A telescopic boom's middle tube, 121 × 165 mm, ends in a collar that guides the inner tube. Design the collar's side plate; there are two a machine, 400 a year.

Datum: the tube's axis at its front end, x rearward, z up. The plate lies against the tube's side. A 25 mm pin at x −50, z −86 carries the lower slide shoe; the tubes press on it with up to 24 kN, shared by both plates. Two M20 screws at x −82, z ±37 set the side guides. A pane swung aside twists the inner tube and puts 17 kN outward on one of them.

A plate closes the collar above, its underside at z 77, and a strap below, its top at z −77. A 19 mm bulkhead stands across from x 10 to 29, its shoulders resting at z 148. A 48 mm round cover on four M6 screws, on a 32 mm circle, sits at x −12, z 149. The outer boom's mouth is at x 40. With the inner tube drawn in, the nose plates on it reach back to x −120, in line with this plate.

The twist sets the thickness. The plate spans 153 mm between top plate and strap, and 17 kN at a guide screw bends it with about 500 N m. Take only the 66 mm strip round the screws, less the 20 mm hole. In 15.88 mm plate the stress is then about 260 MPa, inside S355's yield. In 12.7 mm it would pass 400.

It is laser-cut from S355, welded to the tube over its last 29 mm, and tapped in a jig. The 5 mm cores of the M6 holes are too small to laser in 15.88 mm plate, so the laser only marks them and they are drilled. The rear edge stops 11 mm short of the boom's mouth.

Below, the outline drops round the shoe pin at 27 mm radius. The pin's hole is 25.5 mm, and 12 kN on 25 × 15.9 mm is only 30 MPa. Above, a step at z 148 takes the bulkhead's shoulder, so that the load of the cylinders on it goes straight into the collar. Ahead of the step a rounded ear carries the cover.

The model, in CadQuery:

```python
"""Collar side, drawn flat: y is the brief's z, and the brief's datum lies at x -1430, y 197."""

import math
import cadquery as cq

T16 = 15.88
T19 = 19.05
INCH = 25.4
CUT_PLAY = 0.5
BOOM_LOW = 94
BOOM_TOP = 300
PUCK_SPAN = 74
AXIS_Z = (BOOM_LOW + BOOM_TOP) / 2
INNER_H = 5.25 * INCH
COLLAR_LOW = 100
COLLAR_HIGH = 345
BULKHEAD_X = -1401
COLLAR_X, COLLAR_T = (-1545, BULKHEAD_X), T16  # its thickness
COLLAR_CAP_AT, COLLAR_CAP_D, COLLAR_CAP_CIRCLE = (-1442, 346), 48, 32
MID_SHOE_X, MID_PUCK_X = -1480, -1512
SHOE_H = 1.5 * INCH
SHOE_PIN = 25
SLIDE_GAP = 0.2
MID_SHOE = (MID_SHOE_X, AXIS_Z - INNER_H / 2 - SHOE_H / 2 - SLIDE_GAP)


def around(centre, radius, angle):
    """The point at a radius and an angle from a centre."""
    return centre[0] + radius * math.cos(math.radians(angle)), centre[1] + radius * math.sin(math.radians(angle))


def bearing_of(a, b):
    """Angle of the line from a to b."""
    return math.degrees(math.atan2(b[1] - a[1], b[0] - a[0]))


def ring(diameter, count, start=90, centre=(0, 0)):
    return [around(centre, diameter / 2, start + 360 * k / count) for k in range(count)]


def spaced(centre, pitch, count=2):
    return [centre + pitch * (k - (count - 1) / 2) for k in range(count)]


PUCK_Z = spaced(AXIS_Z, PUCK_SPAN)


def belt(*wheels):
    """An outline laid anticlockwise over corners (x, y) and round centres (x, y, radius); a negative radius is hollow."""
    wheels = [(*wheel, 0)[:3] for wheel in wheels]
    spans = list(zip(wheels, wheels[1:] + wheels[:1]))
    normals = [bearing_of(a, b) - math.degrees(math.acos((a[2] - b[2]) / math.dist(a[:2], b[:2]))) for a, b in spans]
    outline = cq.Workplane("XY").moveTo(*around(wheels[0], wheels[0][2], normals[-1]))
    for k, (a, b) in enumerate(spans):
        come, leave = normals[k - 1], normals[k]
        if a[2]:
            wrap = (leave - come) % 360 if a[2] > 0 else -((come - leave) % 360)
            outline = outline.threePointArc(*[around(a, a[2], come + wrap * part) for part in (0.5, 1)])
        outline = outline.lineTo(*around(b, b[2], leave))
    return outline.close()


def plate(outline, thickness, *drilled):
    """A flat piece with through holes, each set given as (diameter, centres)."""
    piece = outline.extrude(thickness)
    for diameter, centres in drilled:
        piece = piece.faces(">Z").workplane(origin=(0, 0, 0)).pushPoints(centres).hole(diameter)
    return piece


COLLAR_CAP_SCREWS = ring(COLLAR_CAP_CIRCLE, 4, 90, COLLAR_CAP_AT)

front, rear = COLLAR_X

result = plate(
    belt(
        (front, BOOM_TOP),
        (front, COLLAR_LOW + 14),
        (*MID_SHOE, 27),
        (rear, COLLAR_LOW),
        (rear, COLLAR_HIGH),
        (rear - T19, COLLAR_HIGH),
        (rear - T19, COLLAR_CAP_AT[1] + COLLAR_CAP_D / 2),
        (*COLLAR_CAP_AT, COLLAR_CAP_D / 2),
        (rear - 75, BOOM_TOP),
    ),
    COLLAR_T,
    (SHOE_PIN + CUT_PLAY, [MID_SHOE]),
    (20, [(MID_PUCK_X, z) for z in PUCK_Z]),
    (6, COLLAR_CAP_SCREWS),
)
```
